Design the swinging shutter that holds a tablet in its pocket and lets it fall. Everything hangs under a flat arm; its underside is zero, and depths count downward.

The pocket is an 18 mm hole through the arm, 29 mm from the motor's shaft. It goes on below in a chute whose top is at 3, so the shutter moves in that gap. On the right, looking from the shaft to the pocket with the arm on top, the chute rises to the arm, 9.5 from the line between shaft and pocket; the shutter opens the other way. The shaft is 3 mm across with a flat, 2.5 over it, and ends at 6.4. Two screw heads, 5.5 across and 3 high, sit 12 either side of the shaft, square to that line. A cover lies at 17.

The motor stalls at 0.06 N m and should run against firm stops both ways. No sensor is planned. Warm, acid vapour. 1,200 a year.

The screw heads stand in the shutter's way, so I use them as its stops. Two curved slots, 6 wide, run round the shaft at a radius of 12 and end against the heads after 45°. At stall they take 0.06 / 0.012 = 5 N.

The blade is 18.6 wide with a round end, and covers the pocket by 0.3 all round. To clear the hole it must swing by asin(18.3 / 29) = 39°, so 45° leaves 2 mm. It is 2.4 thick, with 0.3 of air above and below in the gap.

A hub, 10 across and 6 long, gives the shaft a longer hold. Its bore has a flat that takes the torque; an M2.5 set screw only keeps the height. That screw's hole and the bore's 0.8 mm lead-in leave 6.1 − 2.5 − 0.8 = 2.8 mm of the flat. Its edge sees about 3 × 60 / (2.8 × 1.13²) = 50 MPa at stall, which is near the limit of warm acetal and must be tested.

It is milled from acetal with the hub upward, then turned over and faced. The flat bore is broached.

The model, in CadQuery:

```python
"""Gate. The flat of its bore takes the torque; the set screw only keeps it at its height.

Drawn shut, with z upward from the blade's underside, which lies 2.7 below the arm's; the shaft is on the z axis and the pocket toward +x.
"""

import math
import cadquery as cq

CUP_SCREWS = [(0, -12), (0, 12)]
ARM_L = 29
GATE_D = 33
GATE_W = 18.6
GATE_T = 2.4
GATE_HUB = 10
GATE_HUB_L = 6
GATE_SWING = 45
GATE_SLOT = 6
GATE_BORE, GATE_FLAT = 3.04, 1.02  # for the D shaft of the N20 motor, 3 x 2.5


def gate_blade():
    arm = cq.Workplane("XY").center(ARM_L / 2, 0).slot2D(ARM_L + GATE_W, GATE_W).extrude(GATE_T)
    blade = cq.Workplane("XY").circle(GATE_D / 2).extrude(GATE_T).union(arm)
    # the two corners where the arm leaves the disc
    return blade.edges("|Z").edges("<X").fillet(3.5)


def gate_slots():
    """The two screw heads under the arm, 5.5 across, stand in them and stop the gate shut and open."""
    r = CUP_SCREWS[1][1]
    play = (GATE_SLOT - 5.5) / 2 / r
    start = math.radians(90 - GATE_SWING) + play
    end = math.radians(90) - play
    half = GATE_SLOT / 2

    def place(radius, angle, along=0):
        """A point at a radius and angle, moved along the tangent."""
        return (
            radius * math.cos(angle) - along * math.sin(angle),
            radius * math.sin(angle) + along * math.cos(angle),
        )

    middle = (start + end) / 2
    slot = (
        cq.Workplane("XY")
        .moveTo(*place(r + half, start))
        .threePointArc(place(r + half, middle), place(r + half, end))
        .threePointArc(place(r, end, half), place(r - half, end))
        .threePointArc(place(r - half, middle), place(r - half, start))
        .threePointArc(place(r, start, -half), place(r + half, start))
        .close()
        .extrude(GATE_T)
    )
    return slot.union(slot.rotate((0, 0, 0), (0, 0, 1), 180))


def gate_bore():
    x = math.sqrt((GATE_BORE / 2) ** 2 - GATE_FLAT**2)
    return (
        cq.Workplane("XY")
        .moveTo(-x, GATE_FLAT)
        .threePointArc((0, -GATE_BORE / 2), (x, GATE_FLAT))
        .close()
        .extrude(GATE_HUB_L, both=True)
    )


hub = cq.Workplane("XY").circle(GATE_HUB / 2).extrude(-GATE_HUB_L)

# 45 degree lead-in for the shaft, 0.8 beyond the flat
lead_r = GATE_FLAT + 0.8
lead_in = cq.Workplane(obj=cq.Solid.makeCone(0, lead_r, lead_r, pnt=cq.Vector(0, 0, GATE_T - lead_r)))

set_screw = cq.Workplane("XZ", origin=(0, 0, -2.2)).circle(2.5 / 2).extrude(-GATE_HUB / 2)

result = (
    gate_blade()
    .cut(gate_slots())
    .union(hub)
    .cut(gate_bore())
    .cut(lead_in)
    .cut(set_screw)
)
```
